The front right corner post of a cart's tray rack also hides the wires of the camera on top. Heights count from its foot, which stands 45 mm deep in a socket of 22.5 mm bore, where a screw point 3.5 mm across enters from the front at 35 mm; the trays have 22.1 mm holes for it, and at the top it meets a 20 mm rail whose centre line crosses the post's axis at 588 mm and falls forward at 28 degrees. Five thin wires come up from below and must leave toward the cart's middle, under a roof sheet at 587 mm, through a grommet for a 10 mm hole. The post carries 98 N when the 40 kg cart is lifted by its rack, and 25 N sideways at the top when it is pushed; two are made a year.

Wires inside and a round socket outside make this a round tube: 22 mm across with a 1.2 mm wall, in S235, sawn and drilled. Its 19.6 mm bore has ample room for the wires. The sideways push gives 25 N x 543 mm = 13.6 N·m above the socket, or 35 MPa.

The top is cut at the rail's slope and notched to 20.5 mm, so the rail lies in a saddle and the weld has a close gap all round. A flat top would touch the rail at one spot only.

A 4 mm hole takes the screw's point. Lifting then hangs on the steel and not on friction: 98 N on 3.5 x 1.2 mm is 23 MPa. The wire hole is 10 mm, at 570 mm, on the flank that faces the cart's middle. There the notch leaves the wall standing, with about 12 mm of metal above the hole, and the roof hides it.

The model, in CadQuery:

```python
"""Camera post."""

import math
import cadquery as cq

TUBE = 20
CROSS_Z = 395
POST_X = (-45, 455)
POST_D = 22
POST_WALL = 1.2
POST_FOOT = 425
RACK_L = POST_X[1] - POST_X[0]
SOCKET_SCREW_Z = 45
SOCKET_Z = CROSS_Z + TUBE
DOG_HOLE = 4
RAIL_D = 20
RAIL_R = 530
RAIL_Z = 546
POST_EXIT = 10
FRONT_EXIT_Z = 995

POST_TILT = math.asin(RACK_L / 2 / RAIL_R)
POST_L = RAIL_Z + RAIL_R * math.cos(POST_TILT) - POST_FOOT  # to the rail's centre line
POST_MITRE, SADDLE_D = 1, RAIL_D + 0.5  # its top is sawn this far under that line, then notched for the rail

along = (math.cos(POST_TILT), 0, -math.sin(POST_TILT))
up = (math.sin(POST_TILT), 0, math.cos(POST_TILT))

mitre = (
    cq.Workplane(cq.Plane((0, 0, POST_L - POST_MITRE), along, up))
    .rect(3 * POST_D, 3 * POST_D)
    .extrude(2 * POST_D)
)
saddle = (
    cq.Workplane(cq.Plane((0, 0, POST_L), (0, 1, 0), along))
    .circle(SADDLE_D / 2)
    .extrude(1.5 * POST_D, both=True)
)
dog_hole = (
    cq.Workplane("YZ", origin=(0, 0, SOCKET_Z + SOCKET_SCREW_Z - POST_FOOT))
    .circle(DOG_HOLE / 2)
    .extrude(POST_D)
)
front_exit = (
    cq.Workplane("XZ", origin=(0, 0, FRONT_EXIT_Z - POST_FOOT))
    .circle(POST_EXIT / 2)
    .extrude(-POST_D)
)

result = (
    cq.Workplane("XY")
    .circle(POST_D / 2)
    .circle(POST_D / 2 - POST_WALL)
    .extrude(POST_L + POST_D)
    .cut(mitre)
    .cut(saddle)
    .cut(dog_hole)
    .cut(front_exit)
)
```
